- Ties the foot of an upright aluminium profile, the spine of a robot's torso, to a steel seat. One gusset stands on each broad side.
- Datum: centre of the profile's foot, on the seat; x to the side, y forward, z up.
- Profile: 40 in x, 80 in y, with slots for M6 nuts in its x faces at y ±20.
- Seat: 160 × 170 mm, flat, with M10 threads at x ±58, y ±42.
- Load: 120 N m fore and aft at the foot, shared by the two, when the robot brakes with its arms forward.
- A tray lies against the profile's rear face, y -40, from 72 mm above the seat upward. Spanner access is from the side.
- Dry, inside the hull; 40 a year.

The load tips the profile in the y-z plane, so I put a broad leaf flat against its side and fold a foot outward from it. That is one bend in 4 mm S235, laser cut and zinc plated.

Thickness is set by the foot. The tension side pulls 120 / 0.084 / 2 = 714 N at each M10, 30 mm from the bend. With about 48 mm of foot working, the stress is 167 MPa. In 3 mm it would be 297 MPa, above the yield of 235.

The leaf is 150 mm high and takes six M6 screws in two rows, at z 45, 85 and 125. Its 60 N m puts 305 N on the farthest screw, which clamping friction can hold. The leaf is 120 mm wide at the foot, where the load enters the bend, and narrows to 78 mm above z 60, which keeps it clear of the tray behind.

CAD program (OpenSCAD, mm):

```openscad
// Spine gusset.

$fn = 96;

CLEAR_6 = 6.6;
CLEAR_10 = 11;
SEAT = [160, 170];
SEAT_BOLTS = [116, 84];
SPINE = [40, 80];
SLOT_PITCH = 40;
GUSSET_T = 4;
GUSSET_H = 150;
GUSSET_BOLTS = [45, 85, 125];

x = SPINE[0] / 2;
foot = SEAT_BOLTS[1] / 2 + 18;
top = SPINE[1] / 2 - 1;
bend_r = GUSSET_T;  // inside of the bend
eps = 1;

function arc(c, r, from, to, n = 24) =
    [for (i = [0 : n]) let (a = from + (to - from) * i / n) c + r * [cos(a), sin(a)]];

// Folded sheet, t thick, seen from the side
module fold_profile(t, r) {
    c = [x + r + t, r + t];
    polygon(concat(
        [[SEAT[0] / 2, 0], [SEAT[0] / 2, t]],
        arc(c, r, 270, 180),
        [[x + t, GUSSET_H], [x, GUSSET_H]],
        arc(c, r + t, 180, 270)
    ));
}

// Upright seen along x: wide at the foot, narrow along the spine
module outline() {
    polygon([
        [-foot, -eps], [foot, -eps], [foot, 28], [top, 60], [top, GUSSET_H + eps],
        [-top, GUSSET_H + eps], [-top, 60], [-foot, 28]
    ]);
}

// Round hole through a wall of t, either side of its place
module pierce(d, t) {
    cylinder(d = d, h = 2 * t + 1, center = true);
}

difference() {
    intersection() {
        rotate([90, 0, 0])
            linear_extrude(2 * (foot + eps), center = true)
                fold_profile(GUSSET_T, bend_r);
        translate([x - eps, 0, 0])
            rotate([90, 0, 90])
                linear_extrude(SEAT[0] / 2 - x + 2 * eps)
                    outline();
    }

    for (j = [-1, 1]) {
        translate([SEAT_BOLTS[0] / 2, j * SEAT_BOLTS[1] / 2, 0])
            pierce(CLEAR_10, GUSSET_T);

        for (z = GUSSET_BOLTS)
            translate([x, j * SLOT_PITCH / 2, z])
                rotate([0, 90, 0])
                    pierce(CLEAR_6, GUSSET_T);
    }
}
```
